To climb walls, our pool cleaner must weigh very little under water. Find 0.8 N of lift on each side, in the gap between the hull's side wall and the well of the debris canister.

Measured from the pool floor, midway between the axles (y rearward, z up, in mm), the gap is free from y 8 to 148 and from z 101.5 to 168. It is narrowest at the top, 13.2 wide, and opens downward. The hull wall is flat there, leans by half a degree and is glass-filled PBT. The canister's well comes down past the float at assembly and must not drag on it.

The float stays flooded with chlorinated water for years and carries no other load. 40,000 a year.

A flat gap wants a flat float, so this is a plain slab of rigid closed-cell foam, cut from sheet on a steel-rule die. It needs no mould, and the same piece fits both sides.

It is 134 × 62 × 12 mm with 6 mm corners. That displaces 99 cm³, or 0.97 N of water, so the foam may weigh up to 0.17 N before the lift falls below 0.8 N.

The slab's top edge stands at z 164, where the gap is 13.5 mm wide. The thickness leaves about 1.5 mm to the canister's well there, at the slab's narrowest place, so the well passes without dragging. Length and height nearly fill the free area.

The slab is glued flat to the hull wall and follows its lean. Closed cells keep the water out; how much lift is left after years of soaking has to be tested.

The part in build123d (millimetres):

```python
"""Side float. Lies between the hull's side wall and the canister's well.

Drawn flat about its own middle, not from the pool floor: x runs along the cleaner, y along its height, and the face on z = 0 is glued to the wall.
In the cleaner, the middle of that face stands at y 79, z 133.
"""

import math
from build123d import *

SIDE_FLOAT = (134, 62, 12)


def outline(corners, grow=0.0, plane=Plane.XY):
    """A face through corners (u, v) or (u, v, radius), grown outward."""
    spots = [Vector(c[0], c[1]) for c in corners]
    sense = math.copysign(1, sum(a.cross(b).Z for a, b in zip(spots, spots[1:] + spots[:1])))
    runs = []
    for k, corner in enumerate(corners):
        come, go = (spots[k] - spots[k - 1]).normalized(), (spots[(k + 1) % len(spots)] - spots[k]).normalized()
        tip = spots[k] + (come + go).cross(Vector(0, 0, sense)) * (grow / (1 + come.dot(go)))
        turn = math.atan2(come.cross(go).Z, come.dot(go))
        if len(corner) > 2 and corner[2] and abs(turn) > 1e-3:
            radius = max(corner[2] + grow * math.copysign(1, turn * sense), 0.3)
            back = radius * math.tan(abs(turn) / 2)
            runs.append((tip - come * back, tip + (go - come).normalized() * (radius / math.cos(turn / 2) - radius), tip + go * back))
        else:
            runs.append((tip,))
    edges = []
    for run, after in zip(runs, runs[1:] + runs[:1]):
        if len(run) == 3:
            edges.append(Edge.make_three_point_arc(*run))
        if (run[-1] - after[0]).length > 1e-5:
            edges.append(Edge.make_line(run[-1], after[0]))
    face = Face(Wire(edges))
    return plane.from_local_coords(face if sense > 0 else -face)


def rectangle(width, height, radius=0.0, u=0.0, v=0.0):
    return [(u + a * width / 2, v + b * height / 2, radius) for a, b in ((-1, -1), (1, -1), (1, 1), (-1, 1))]


length, height, thickness = SIDE_FLOAT
with BuildPart() as foam:
    extrude(outline(rectangle(length, height, 6)), thickness)

result = foam.part
```
